- Keeps spray of degreaser out of a mains switch box, and from leaking out through the window in the tank's wall round it.
- Datum: the centre of the window, 114 mm wide and 64 mm high.
- Behind the window, 2 mm from the wall, stands the flat back of a pump housing. It is flat over 150 mm of width, and up to 39 mm above the datum.
- The switch box sits in the window, its flange level with the wall's inner face. Its opening, 76 x 40 mm with 10 mm corners, is centred 4 mm below the datum and must stay free for wires.
- Six round stops, 7.1 mm across, hold the 2 mm gap: at 47 mm to each side, 14 mm above and 22 mm below the datum; and at 66 mm to each side, 18 mm above.
- The fluid stays below the window; air and fluid reach 40 °C.
- 20,000 a year.

The wall and the switch box's flange lie in one plane, both 2 mm from the housing. A single flat gasket can therefore seal the two joints at once.

I use closed-cell nitrile sponge: it stands up to greasy degreaser, doesn't soak it up, and follows painted sheet without much force. At 3 mm thick it is squeezed by a third. The stops set that squeeze, however hard the screws are driven.

The outline is 150 x 78 mm. It overlaps the window by 18 mm at the sides, where the outer stops pass through with about 5 mm of sponge on either side of them. Above and below it overlaps by 7 mm, and its top edge ends where the housing's flat back does.

The inner cut-out matches the switch box's opening, so the wires pass and the flange has sponge all round. Everything is a plain outline in flat sheet, which a steel-rule die cuts in one stroke.

The part in FreeCAD (millimetres):

```python
"""Gasket. y points up; the origin is the middle of the pump housing's back, 72 mm below the centre of the window."""

import FreeCAD as App
import Part
from FreeCAD import Vector

WINDOW_H = 64
SILL_Z = 181
WALL_SCREWS = ((-66, 231), (66, 231))
HOUSING_CORNER = 26
HOUSING_T = 1
HOUSING_R = 4
HOUSING_Z = 141
SWITCH_BOX_L = 76
SWITCH_BOX_W = 40
SWITCH_BOX_CORNER = 10
FLANGE_TOP = 28
FLANGE_SCREWS = [(x, y) for x in (-47, 47) for y in (-18, 18)]
SWITCH_BOX_Y = SILL_Z - HOUSING_Z + FLANGE_TOP
GASKET_L = 150
GASKET_H = 78
GASKET_T = 3
STANDOFF_D = 7.1
STANDOFFS = [(x, SWITCH_BOX_Y + y) for x, y in FLANGE_SCREWS] + [(x, z - HOUSING_Z) for x, z in WALL_SCREWS]
GASKET_Y, GASKET_CORNER = SILL_Z + WINDOW_H / 2 - HOUSING_Z, HOUSING_CORNER - HOUSING_R - HOUSING_T


def rounded_plate(length, width, corner, y):
    """A plate of the gasket's thickness, centred on (0, y), with rounded corners."""
    plate = Part.makeBox(length, width, GASKET_T, Vector(-length / 2, y - width / 2, 0))
    uprights = [e for e in plate.Edges if e.BoundBox.ZLength > GASKET_T / 2]
    return plate.makeFillet(corner, uprights)


# closed-cell nitrile sponge at its free thickness; it seals the switch box, and the tank's window round it
gasket = rounded_plate(GASKET_L, GASKET_H, GASKET_CORNER, GASKET_Y)
gasket = gasket.cut(rounded_plate(SWITCH_BOX_L, SWITCH_BOX_W, SWITCH_BOX_CORNER, SWITCH_BOX_Y))
for x, y in STANDOFFS:
    gasket = gasket.cut(Part.makeCylinder(STANDOFF_D / 2, GASKET_T, Vector(x, y, 0)))

result = gasket
Part.show(result)
```
